- Left half of the housing over a SCARA robot's outer arm. Datum: elbow axis, x towards the quill, y to the left, height 0 at the metal floor's underside.
- It meets the right half on the middle plane, and a nose cover at x = 232 mm.
- M3 threads: from below at x = 60, 140 and 222, y = 48.5; from above at (1, 40), height 284, and (220, 29), height 326.
- Inside: a floor 53 mm in half-width, rounded about the elbow axis; a frame 46.5 mm in half-width up to height 300 and 41 mm at 326.
- A connector panel at height 284 stays open to users up to x = 111, y = 24.5, with a 57 mm round opening on the elbow axis.
- Below, a 93 mm gear flange sits on the elbow axis, and the inner arm passes 11 mm under the floor.
- It comes off for service. 500 a year.

This shell needs a closed rear curve, a lip under the floor and a true joint with its neighbour. Injection-moulded ABS gives all three, and 500 a year repays the mould.

It draws sideways, away from the middle plane. Roof and lip lie along that draw with 0.6° of draft, so there is no undercut. Walls are 3 mm. The outside is 57.5 mm in half-width and leans in above height 180, following the narrower frame top. The roof rises from 287.5 to 329.5 mm between x = 128 and 183, over the lift frame.

A tongue, 1 mm thick and 2.5 mm deep, runs along the joint and keeps the halves flush. It stops for 28 mm at the rear, where the plastic enters.

The holes are drilled after moulding, 5.4 mm wide, for screws with a 5 mm shoulder, 3.1 mm long, that tightens against the metal. The heads hold the ABS without squeezing it. A shallow V groove runs along the side.

CAD program (CadQuery, mm):

```python
"""Left cover."""

import cadquery as cq

OUTER_ARM = 250
ELBOW_GEAR_FLANGE_D = 93  # size 20 unit
COVER_R, COVER_EDGE, LIP_EDGE = 57.5, 4.5, 2.7
COVER_WALL, MOULD_DRAFT, LIP_Y = 3, 0.6, 41.5
COVER_LEAN = [(0, 180), (0.6, 224), (2.2, 266), (5.7, 300), (11.5, 329), (13, 335)]  # how far the sides stand in, and at what height
COVER_REAR_TOP, COVER_NOSE_TOP, COVER_SLOPE_X, SEAM_X, SEAM_GAP = 287.5, 329.5, (128, 183), 232, 0.6
GROOVE_Z, GROOVE_W, GROOVE_DEPTH = 108, 5, 1.3
COVER_WINDOW_X = 111
COVER_WINDOW_W = 49
GLAND_ROOM = 57
PANEL_TOP, FRAME_TOP = 284, 326
COVER_REAR_SCREW = (1, 40)
COVER_TOP_SCREW = (220, 29)
LIP_SCREWS = [(x, 48.5) for x in (60, 140, 222)]
TONGUE = (1, 2.5)
COVER_GATE_Z = COVER_REAR_TOP / 2
COVER_GATE_ROOM = 24


def cover_profile(inset):
    """Half the cover's cross-section, inset from the outside."""
    side = [(COVER_R - inset - lean, z) for lean, z in COVER_LEAN]
    return (
        cq.Workplane("YZ")
        .moveTo(0, -10)
        .lineTo(side[0][0], -10)
        .lineTo(*side[0])
        .spline(side[1:], tangents=[(0, 1), (-0.27, 1)], includeCurrent=True)
        .lineTo(0, side[-1][1])
        .close()
    )


def bottom_rim(body):
    """The edges where a cover's lip meets its sides."""
    return body.edges().filter(lambda e: e.Center().z < 1 and e.Center().y > 0.53 * COVER_R)


def top_rim(body, above):
    """The edges where a cover's roof meets its leaning sides and its front."""

    def on_rim(edge):
        c = edge.Center()
        at_side = c.y > 0.53 * COVER_R
        at_front = c.x > SEAM_X - 5 and c.y > 15
        return c.z > above and (at_side or at_front)

    return body.edges().filter(on_rim)


def side_cover_body(inset):
    """The left cover's outside, or with an inset the room in it; it draws along +y."""
    front, shift = SEAM_X - SEAM_GAP / 2 + inset, inset / 3
    bottom = inset - COVER_WALL - 0.6
    nose = (COVER_SLOPE_X[1] + shift, COVER_NOSE_TOP - inset)
    rear = (COVER_SLOPE_X[0] + shift, COVER_REAR_TOP - inset)
    side = (
        cq.Sketch()
        .polygon([
            (-2 * COVER_R, bottom),
            (front, bottom),
            (front, COVER_NOSE_TOP - inset),
            nose,
            rear,
            (-2 * COVER_R, COVER_REAR_TOP - inset),
            (-2 * COVER_R, bottom),
        ])
        .vertices(cq.selectors.NearestToPointSelector((*nose, 0)))
        .fillet(10 - inset)
        .reset()
        .vertices(cq.selectors.NearestToPointSelector((*rear, 0)))
        .fillet(7 + inset)
        .reset()
    )
    body = (
        cover_profile(inset)
        .revolve(90, (0, 0, 0), (0, 1, 0))
        .union(cover_profile(inset).extrude(OUTER_ARM))
        .intersect(cq.Workplane("XZ").placeSketch(side).extrude(-COVER_R - 5, taper=MOULD_DRAFT))
    )
    body = top_rim(body, COVER_REAR_TOP - 10).fillet(COVER_EDGE - inset)
    return bottom_rim(body).fillet(LIP_EDGE - inset / 2)


def side_cover_groove():
    return (
        cq.Workplane("YZ")
        .workplane(offset=-COVER_R)
        .polyline([
            (COVER_R - GROOVE_DEPTH, GROOVE_Z),
            (COVER_R + GROOVE_DEPTH, GROOVE_Z - GROOVE_W),
            (COVER_R + GROOVE_DEPTH, GROOVE_Z + GROOVE_W),
        ])
        .close()
        .extrude(COVER_R + OUTER_ARM)
    )


COVER_SHOULDER = (5, COVER_WALL + 0.1)
COVER_HEAD = (8, 1.8)
COVER_HOLE = 5.4


def side_cover_moulding():
    window = (
        cq.Workplane("XY", origin=(0, 0, PANEL_TOP - 5))
        .polyline([(0, 0), (COVER_WINDOW_X + 0.5, 0), (COVER_WINDOW_X, COVER_WINDOW_W / 2), (0, COVER_WINDOW_W / 2)])
        .close()
        .extrude(12)
        .edges(cq.selectors.NearestToPointSelector((COVER_WINDOW_X, COVER_WINDOW_W / 2, PANEL_TOP + 1)))
        .fillet(4)
    )
    gland = cq.Workplane("XY", origin=(0, 0, PANEL_TOP - 5)).circle(GLAND_ROOM / 2).extrude(12)
    opening = (
        cq.Workplane("XY")
        .center(OUTER_ARM / 2, 0)
        .rect(OUTER_ARM, 2 * LIP_Y)
        .extrude(2 * COVER_WALL, both=True)
        .union(cq.Workplane("XY").circle(ELBOW_GEAR_FLANGE_D / 2 + 1).extrude(2 * COVER_WALL, both=True))
    )
    return (
        side_cover_body(0)
        .cut(side_cover_body(COVER_WALL))
        .cut(side_cover_groove())
        .cut(window.union(gland))
        .cut(opening)
    )


def seam_tongue():
    """The tongue on the seam, in the middle of the wall."""
    outer, inner = (
        cq.Workplane(obj=cq.Solid.extrudeLinear(
            side_cover_body(COVER_WALL / 2 + sense * TONGUE[0] / 2).faces("<Y").val(),
            cq.Vector(0, -TONGUE[1], 0),
        ))
        for sense in (-1, 1)
    )
    tongue = outer.cut(inner)
    end = 2
    for x0, x1, z0, z1 in (
        (-2 * COVER_R, OUTER_ARM, -COVER_R, COVER_WALL + end),
        (-2 * COVER_R, 0, COVER_GATE_Z - COVER_GATE_ROOM / 2 - end, COVER_GATE_Z + COVER_GATE_ROOM / 2 + end),
        (-GLAND_ROOM / 2 - 2 - end, COVER_WINDOW_X + 2 + end, 0, 2 * FRAME_TOP),
        (SEAM_X - 2 - end, OUTER_ARM, 0, 2 * FRAME_TOP),
    ):
        gap = cq.Workplane("XY").box(x1 - x0, TONGUE[1], z1 - z0, centered=False)
        tongue = tongue.cut(gap.translate((x0, -TONGUE[1], z0)))
    return tongue


cover = side_cover_moulding().union(seam_tongue())

# countersunk holes in the roof
head_r, hole_r = COVER_HEAD[0] / 2, COVER_HOLE / 2
countersink = (
    cq.Workplane("XZ")
    .polyline([
        (0, 0.5),
        (head_r, 0.5),
        (head_r, 0),
        (hole_r, hole_r - head_r),
        (hole_r, -COVER_SHOULDER[1] - 0.5),
        (0, -COVER_SHOULDER[1] - 0.5),
    ])
    .close()
    .revolve(360, (0, 0, 0), (0, 1, 0))
)
for (x, y), top in ((COVER_REAR_SCREW, PANEL_TOP), (COVER_TOP_SCREW, FRAME_TOP)):
    cover = cover.cut(countersink.translate((x, y, top + COVER_SHOULDER[1])))

# plain holes in the lip
lip_holes = (
    cq.Workplane("XY", origin=(0, 0, -COVER_SHOULDER[1] - 0.5))
    .pushPoints(LIP_SCREWS)
    .circle(hole_r)
    .extrude(COVER_SHOULDER[1] + 1)
)
cover = cover.cut(lip_holes)

result = cover
```
